- Needed: 3,000 a year of the outer half of a hip bracket, which hangs a small robot's right leg from its torso.
- Datum: hip pitch axis and the leg's mid-plane, in mm.
- Thigh: side 18.5 out. It swings from 30° back to 80° forward, and then rises to 21.2 above the axis at the bracket's front edge.
- Pitch horn: hexagon 17 across flats, from 18.8 to 26 out, its front and rear flats tapped M2.5 at 23 out.
- Roll axis: 56 above, fore and aft, from −10 to 40°. Its horn, also 17 across flats, lies 18.8 to 26 ahead, with the outward flat tapped M2.5 at 23 ahead. A fixed journal lies as far behind, 10 across at its root and narrowing by 1° a side.
- The inner half meets this one at the mid-plane and brings two 2.2 thread-forming screws at 9 before and behind, 26.2 up. Their wells, 7.3 across, reach 9 past that plane.
- The leg's lead, 4.7 over its braid, enters from behind on the mid-plane, 28 up, where the two halves grip it.
- Each servo stalls at 2.9 N m. On one foot the roll axis holds up to 0.9 N m.
- Visible, glossy, indoors.

Both hip torques pass through this half, and it shows, so I mould it in PC-ABS with 2 mm walls. Only the roll cheeks are solid, 4 mm thick and 6.5 mm round the horn.

Fed through the 2 mm bridge, these cheeks would sink the gloss. Each therefore has its own valve gate, in a dimple 0.3 mm deep in the face that meets the inner half, and is held under pressure until it has set. The rear gate opens only when the melt from the front has passed it, or the two streams would leave a weld line across the gloss. This takes a hot runner on the core's side, beside the ejectors, and a longer cycle.

The gloss would also sink over a foot thicker than 1.2 mm, the usual limit behind a 2 mm wall. The bridge's shelf keeps to that. The pitch socket's ring needs 2 mm for its strength, and the screw posts' walls are 1.7 mm at the foot. Inside ring and posts, and for 1 mm round them, the outer wall is therefore 1.4 mm thick. The largest ball that fits into the ring's foot is then 1.4 + 2² / (4 × 1.4) = 2.1 mm across. On a full wall it would be 2.5 mm, and a 1.2 mm rib makes it 2.2 mm. At stall the thin wall round the ring bears 2,900 / (2π × 10.5² × 1.4) = 3 MPa in shear.

The pitch cheek has a closed hexagonal socket that holds the horn over 6.5 mm and grows tight toward its floor. The floor clears the horn by 0.6 mm, as the inner half already stops this one at the mid-plane. At stall its flats bear 2,900 / (6 × 4.9² × 6.5 / 3) = 9 MPa. A screw through the rear edge locks the cheek on the horn and keeps it from springing off. That hole needs the mould's one slide.

The bridge begins 23 mm above the pitch axis, more than 1 mm clear of the raised thigh, and ends at 35. A shelf closes its underside and makes it a box. It thins from 1.2 mm at the outer wall to 0.66 mm at its free edge. Two notches for the inner half's wells cut 9.2 mm into that edge, so the box is closed only beyond them. There the shelf is 0.86 mm thick, and a stalled pitch servo puts 2,900 / (2 × 44 × 10 × 0.86) = 4 MPa of shear on it.

At the roll axis each half can hold only half a hexagon, and torque would spread the two. A screw at 23 mm ahead therefore draws this half onto the horn's flat. The rear cheek is half a bearing for the journal.

Two posts take the inner half's screws. They enter its wells by 1 mm and so locate the halves. A half-round notch in the rear wall, 4.4 mm across, squeezes the lead against the inner half's.

The part in CadQuery (millimetres):

```python
"""Right hip outer. x forward, y up, z outward; the origin is on the pitch axis, in the leg's mid-plane."""

import math
import cadquery as cq

HIP_SPAN = 56
WALL = 2
DRAFT = 1
BOSS_DRAFT = 0.6
SMALL_BOSS = dict(pilot=1.8, post=4.5)  # for 2.2 thread-forming screws
SPIGOT = 1  # a post enters its well by SPIGOT and so locates the halves
CASE_H = 16.5
CHEEK_IN = 19.5
HORN_TOP = 26
FORK_SIDE = 28
HORN_AF = 17
HORN_PRESS = 0.08
CROSS_Z = 23
CROSS_CLEAR = 2.7
CROSS_HEAD = 5.3
CROSS_SEAT, ROLL_SEAT = 10.4, 12.4  # their heads' distance from the axis
IDLER_D, IDLER_PLAY = 10, 0.2
LEAD_D, LEAD_SQUEEZE = 4.7, 0.3
ROLL_CHEEK_OUT, ROLL_CHEEK_R, ROLL_CHEEK_FOOT = 23.5, 13, 21
HIP_BLOCK = (23, 35, 26.2)
BRACKET_HALF, BRACKET_CHEEK, BRACKET_SCREW_X, BRACKET_NOTCH_IN, FORK_JOINT = 24, 20.5, 9, 7, 9
FOOT_WALL, FOOT_GROOVE = 1.4, 1  # the outer wall at the feet of socket and posts, and how far round them it is so thin
GATES, GATE_DIMPLE = [(-21.5, 40), (21.5, 40)], (3, 0.3)  # a valve gate feeds each roll cheek; its mark lies in a dimple: diameter, depth


def tan(degrees):
    return math.tan(math.radians(degrees))


def rect(x0, x1, y0, y1, r=0):
    return [(x0, y0, r), (x1, y0, r), (x1, y1, r), (x0, y1, r)]


def centred(size, x=0, y=0, r=0):
    return rect(x - size[0] / 2, x + size[0] / 2, y - size[1] / 2, y + size[1] / 2, r)


def hexagon(across, r=0):
    """Flats face +x and -x."""
    return [(across / math.sqrt(3) * math.cos(math.radians(a)), across / math.sqrt(3) * math.sin(math.radians(a)), r) for a in range(30, 360, 60)]


def corners(points, inset=0):
    """Start, apex, end and weight of the arc at each corner of an anticlockwise outline, moved inward by inset."""
    found = []
    for k, (x, y, r) in enumerate(points):
        here = cq.Vector(x, y)
        a = (here - cq.Vector(*points[k - 1][:2])).normalized()
        b = (cq.Vector(*points[(k + 1) % len(points)][:2]) - here).normalized()
        turn = math.atan2(a.cross(b).z, a.dot(b))
        apex = here + cq.Vector(-a.y - b.y, a.x + b.x) * (inset / (1 + a.dot(b)))
        reach = (r - inset) * math.tan(turn / 2) if r else 0
        found.append((apex - a * reach, apex, apex + b * reach, math.cos(turn / 2)))
    return found


def outline(points, z=0, inset=0):
    edges, arcs, up = [], corners(points, inset), cq.Vector(0, 0, z)
    for (start, apex, end, weight), (onward, *_) in zip(arcs, arcs[1:] + arcs[:1]):
        if (end - start).Length > 1e-6:
            middle = ((start + end) * 0.5 + apex * weight) * (1 / (1 + weight))
            edges.append(cq.Edge.makeThreePointArc(start + up, middle + up, end + up))
        if (onward - end).Length > 1e-6:
            edges.append(cq.Edge.makeLine(end + up, onward + up))
    return cq.Wire.assembleEdges(edges)


def slab(points, z0, z1, edge=0, inset=0, draft=DRAFT):
    """An extrusion that narrows by its draft from z0 to z1, where its edge is rounded."""
    wires = [outline(points, z0, inset), outline(points, z1, inset + abs(z1 - z0) * tan(draft))]
    body = cq.Workplane(obj=cq.Solid.makeLoft(wires, True))
    return body.edges(">Z" if z1 > z0 else "<Z").fillet(edge) if edge > 0 else body


def rod(d, z0, z1, at, draft):
    """A round of diameter d at z0 that widens by its draft toward z1."""
    long = z1 - z0
    return cq.Workplane(obj=cq.Solid.makeCone(d / 2, d / 2 + long * tan(draft), long, cq.Vector(*at, z0), cq.Vector(0, 0, 1)))


def horn_socket(floor=HORN_TOP):
    """The hexagon inside a cheek that takes the horn over its whole height, and by its draft grows tight toward the floor"""
    past = (floor + 1 - HORN_TOP) * tan(BOSS_DRAFT)  # the taper runs on beyond the horn's top
    return (
        slab(hexagon(HORN_AF + 2 * WALL, 1.5), floor + 0.5, CHEEK_IN)
        .cut(slab(hexagon(HORN_AF - HORN_PRESS), floor + 1, CHEEK_IN, inset=past, draft=-BOSS_DRAFT))
        .cut(slab(hexagon(HORN_AF + 0.6), CHEEK_IN, CHEEK_IN + 0.5, draft=45))
    )


def cross_hole(seat, reach=30):
    """For a screw into a horn's flat, from behind: its clearance hole, and beyond seat the room for head and driver"""
    return (
        cq.Workplane("XY", origin=(0, 0, CROSS_Z))
        .polyline([
            (-(HORN_AF / 2 - 0.5), 0), (-(HORN_AF / 2 - 0.5), CROSS_CLEAR / 2), (-seat, CROSS_CLEAR / 2), (-seat, CROSS_HEAD / 2),
            (-reach, CROSS_HEAD / 2 + (reach - seat) * tan(BOSS_DRAFT)), (-reach, 0),
        ])
        .close()
        .revolve(360, (0, 0), (1, 0))
    )


def bracket_form(block, inset=0):
    x0, x1 = BRACKET_CHEEK - 1, BRACKET_HALF
    points = [(x0, -BRACKET_CHEEK, 17), (x1, block[1], 5.5), (-x1, block[1], 5.5), (-x0, -BRACKET_CHEEK, 17)]
    return slab(points, 0, FORK_SIDE - inset, 4.5 - inset, inset)


def bracket_gap(block):
    """The room between a cross bracket's pitch cheeks."""
    return slab(rect(-40, 40, -40, block[0], 5), 0, CHEEK_IN, 1.5)


def bracket_half(span, block):
    """Half a cross bracket: a pitch cheek about the origin, the bridge, and half of each roll cheek at y = span."""
    screws = [(x, block[2]) for x in (-BRACKET_SCREW_X, BRACKET_SCREW_X)]
    roll_axis = cq.Workplane("YZ", origin=(0, span, 0))
    half = bracket_form(block)

    # Roll cheeks, and the hub round the horn
    hub = roll_axis.circle(ROLL_CHEEK_R - 0.5).extrude(30)
    half = half.union(slab(rect(CROSS_Z, HORN_TOP, 0, 80), 0, FORK_SIDE, draft=BOSS_DRAFT).intersect(hub))
    tip = (span + ROLL_CHEEK_R - 0.3, ROLL_CHEEK_R - 3.5)
    roll_cheek = (
        cq.Workplane("YZ", origin=(-30, 0, 0))
        .polyline([(block[1] - 4, 0), (span + ROLL_CHEEK_R, 0), tip, (block[1] - 4, ROLL_CHEEK_FOOT)])
        .close()
        .extrude(60)
        .edges(cq.selectors.NearestToPointSelector((0, *tip)))
        .fillet(11)
    )
    for x0, x1 in ((CHEEK_IN, ROLL_CHEEK_OUT), (-ROLL_CHEEK_OUT, -CHEEK_IN)):
        half = half.union(slab(rect(x0, x1, 0, 80), 0, FORK_SIDE, draft=BOSS_DRAFT).intersect(roll_cheek))

    half = half.cut(bracket_form(block, WALL)).cut(bracket_gap(block))

    # Recesses thin the outer wall inside and round the feet of socket and posts, so that its gloss doesn't sink there
    low, high = HORN_TOP - 1, FORK_SIDE - FOOT_WALL
    half = half.cut(slab(hexagon(HORN_AF + 2 * (WALL + FOOT_GROOVE), 1.5 + FOOT_GROOVE), low, high))
    for at in screws:
        half = half.cut(rod(SMALL_BOSS["post"] + 0.4 + 2 * FOOT_GROOVE, low, high, at, -DRAFT))

    # The shelf closes the bridge
    shelf = slab(rect(-30, 30, block[0] + 0.5, block[0] + 1.75), FORK_SIDE, 0, draft=BOSS_DRAFT)
    half = half.union(shelf.intersect(bracket_form(block, 0.5)))
    for at in screws:  # room for the other half's wells
        half = half.cut(slab(centred((7.4, 8), *at), -1, FORK_JOINT + 0.2))

    # Posts for thread-forming screws, and the horn's socket
    post_tip = FORK_JOINT - SPIGOT
    within = bracket_form(block, 1)
    for at in screws:
        half = half.union(rod(SMALL_BOSS["post"], post_tip, FORK_SIDE, at, BOSS_DRAFT).intersect(within))
    half = half.union(horn_socket(FORK_SIDE - FOOT_WALL))
    for at in screws:
        half = half.cut(rod(SMALL_BOSS["pilot"], post_tip - 1, FORK_SIDE - FOOT_WALL, at, -BOSS_DRAFT))

    # The half hexagon that closes round the roll servo's horn, the half bearing of its idler, and the notch behind that grips the lead
    horn = roll_axis.polygon(6, (HORN_AF - HORN_PRESS) / math.cos(math.radians(30))).extrude(30)
    bore, long = (IDLER_D + IDLER_PLAY) / 2, 30 - CASE_H
    idler = cq.Solid.makeCone(bore, bore - long * tan(DRAFT), long, cq.Vector(-CASE_H, span, 0), cq.Vector(-1, 0, 0))
    notch = (
        cq.Workplane("YZ", origin=(-30, block[1] - BRACKET_NOTCH_IN, 0))
        .circle((LEAD_D - LEAD_SQUEEZE) / 2)
        .extrude(13)
    )
    half = half.cut(horn).cut(cq.Workplane(obj=idler)).cut(notch)

    # A screw draws each half of the front roll cheek onto a flat of the horn, so that the torque can't pry the halves apart
    half = half.cut(rod(CROSS_CLEAR, HORN_AF / 2 - 1, ROLL_SEAT, (CROSS_Z, span), BOSS_DRAFT))
    half = half.cut(slab(centred((9, CROSS_HEAD + 0.5), CROSS_Z, span), ROLL_SEAT, 20, draft=-10))

    half = half.cut(cross_hole(CROSS_SEAT))
    dimples = (
        cq.Workplane("XY", origin=(0, 0, -1))
        .pushPoints(GATES)
        .circle(GATE_DIMPLE[0] / 2)
        .extrude(1 + GATE_DIMPLE[1])
    )
    return half.cut(dimples)


result = bracket_half(HIP_SPAN, HIP_BLOCK)
```
